This needle opens, meters and shuts the paint in a small spray gun, moving 3 mm straight back against a spring of 15 to 20 N. Measured back from the nozzle's front face, it meets a 0.8 mm orifice 1.5 mm long with a 60° seat behind it, a packing for a 2.5 mm shank at 34.7 to 37.2 mm, a pull collar whose front lies at 48.1 mm (bore 2.70 mm for 5 mm, then 3.4 mm), and at 85.9 mm the floor of a 3.5 mm blind guide hole, which must stop it after the 3 mm. The collar goes on from the front, a hard squeeze can drive it back with 365 N against that floor, the needle is drawn out rearward for daily washing in thinners, and 30,000 are needed a year.

Sealing and metering both depend on the tip running true with the shank, so tip, cone, shank and collar seat are ground as one profile. The material is stainless 303, which turns well and stands paint and thinners.

The tip tapers from 0.4 to 0.72 mm inside the 0.8 mm orifice, stands 0.1 mm proud when shut and keeps the hole clear. Behind it a 60° cone widens to 1.8 mm and closes on the matching seat. A slim taper then leads to the 2.5 mm shank at 6.5 mm.

The collar seat is 2.72 mm for a 0.02 mm press, with a 0.5 mm lead. It ends at a shoulder up to 3.2 mm, so the 365 N goes into solid metal and not into the press fit. The 3.2 mm tail carries it at 45 MPa. With 83 mm overall length, the tail meets the floor after 3 mm.

The part in OpenSCAD (millimetres):

```openscad
// Needle, along Z: the origin is its tip, which stands 0.1 mm in front of the nozzle's front face when shut, and the tail points to -Z.

$fn = 96;

PRESS = 0.02;
HEAD_X = -36;
PIN_X = -1.5;
NOZZLE_TIP = 10.5;
ORIFICE = 0.8;
ORIFICE_L = 1.5;
NEEDLE_D = 2.5;
NEEDLE_TAIL_D = 3.2;
NEEDLE_L = 83;
POINT_L = 6.5;
METERING_D = [0.4, 0.72];  // the tip that clears the orifice,
NEEDLE_SEAT_D = 1.8;       // and the 60 degree cone behind it that shuts
AIR_FIRST = 0.6;
COLLAR_GRIP = 5;
COLLAR_SEAT_D = 2.7;
PIN_D = 5;
CONE = tan(60);
NEEDLE_TIP = NOZZLE_TIP + 0.1;
SEAT_APEX = NOZZLE_TIP - ORIFICE_L + CONE * ORIFICE / 2;
COLLAR_X = PIN_X + PIN_D / 2 + AIR_FIRST;

NEEDLE_SHOULDER = HEAD_X - NEEDLE_TIP - COLLAR_X - COLLAR_GRIP;
NEEDLE_GROUND = [  // cone, point, shank, the collar's seat and its shoulder
    for (d = [METERING_D[1], NEEDLE_SEAT_D]) [d / 2, SEAT_APEX - NEEDLE_TIP - CONE * d / 2],
    [NEEDLE_D / 2, -POINT_L],
    [NEEDLE_D / 2, NEEDLE_SHOULDER + COLLAR_GRIP],
    [(COLLAR_SEAT_D + PRESS) / 2, NEEDLE_SHOULDER + COLLAR_GRIP - 0.5],
    [(COLLAR_SEAT_D + PRESS) / 2, NEEDLE_SHOULDER],
    [NEEDLE_TAIL_D / 2, NEEDLE_SHOULDER],
];
NEEDLE_TAIL = [  // chamfered at the end
    [NEEDLE_TAIL_D / 2, -NEEDLE_L + 0.3],
    [NEEDLE_TAIL_D / 2 - 0.3, -NEEDLE_L],
    [0, -NEEDLE_L],
];

module needle() {
    rotate_extrude()
        polygon(concat([[0, 0], [METERING_D[0] / 2, 0]], NEEDLE_GROUND, NEEDLE_TAIL));
}

needle();
```
